- Joins two posts beside a dial and holds a tool plate out over a pair of cups.
- Datum: top of the tool plate, midway between the cups' axes; x away from the dial, z up.
- Posts: 25 (x) × 38 (y), centred at x 127, y ±75, tops at z -24, with M8 threads.
- Tool plate: 12 thick, 210 wide, from x -49 to 102. Its M6 screws come from above at x 83, y -75, 0 and 75. It is changed as a unit and must return to the same place.
- A hose guide stands at z 0, x 139; its foot is 8 × 78, with M4 threads at y ±25.
- Load: cups pressed against the tools push up with 415 N at x 0.
- Room: below the plate, stay outside x 65; cups, tools and sensors are inside it.
- Splashes of foundation; wiped down daily.
- 80 a year.

The load acts 127 mm inward of the posts, so the beam is a short, stiff bracket. It is milled from 6061 plate and anodised.

- **Section 24 mm thick, 210 wide:** it covers both posts and the full width of the tool plate.
- **Rebate 12 mm deep, from x 69 to 102:** the plate lies in it with its top level with the beam's. The step squares the plate, and the screws place it sideways within 0.3 mm, so a changed plate returns to its place.
- **Remaining tongue, 12 mm:** this is the weakest section. At the step the lift gives 415 × 102 / (210 × 12² / 6) = 8.4 N/mm², which is low for this alloy.
- **Three M6 threads in the tongue** take the plate's screws from above.
- **Post screws in counterbores 9 deep:** their M8 heads end 1 mm below the top, and 15 mm of metal stays under them.
- **Two 4.5 mm holes** let the hose guide be screwed on from below.

The outer corners are rounded 20 mm. Two more M6 threads lie at x 120.

CAD program (CadQuery, mm):

```python
"""Head beam. Its top is z = 0; the tool plate lies in its rebate."""

import math
import cadquery as cq

CLEARANCE = {3: 3.4, 4: 4.5, 5: 5.5, 6: 6.6, 8: 9, 10: 11, 12: 13.5}
CAP_HEAD = {3: (5.5, 2.5), 4: (7, 3), 5: (8.5, 4), 6: (10, 5), 8: (13, 6), 10: (16, 8), 12: (18, 10)}  # across, key


def grid(xs, ys):
    return [(x, y) for x in xs for y in ys]


def pair(size):
    return (-size / 2, size / 2)


HEAD_W = 210
HEAD_T = 12
BEAM_T = 24
HEAD_X, BEAM_X = (-49, 102), (69, 156)
HEAD_POSTS = grid([127], pair(150))
HEAD_SCREWS, BEAM_HOLES = grid([83], (-75, 0, 75)), grid([120], pair(96))
EYE_X = 139
EYE_SCREWS = pair(50)

inner, outer = BEAM_X
beam = (
    cq.Workplane("XY")
    .box(outer - inner, HEAD_W, BEAM_T, centered=(False, True, False))
    .translate((inner, 0, -BEAM_T))
    .edges("|Z and >X")
    .fillet(20)
)
rebate = (
    cq.Workplane("XY")
    .box(HEAD_X[1] - HEAD_X[0], HEAD_W, HEAD_T, centered=(False, True, False))
    .translate((HEAD_X[0], 0, -HEAD_T))
)

result = (
    beam.cut(rebate)
    .faces(">Z")
    .workplane(origin=(0, 0, 0))
    .pushPoints(HEAD_POSTS)
    .cboreHole(CLEARANCE[8], math.ceil(CAP_HEAD[8][0] + 1), 9)
    .pushPoints(HEAD_SCREWS + BEAM_HOLES)
    .hole(6)
    .pushPoints(grid([EYE_X], EYE_SCREWS))
    .hole(CLEARANCE[4])
)
```
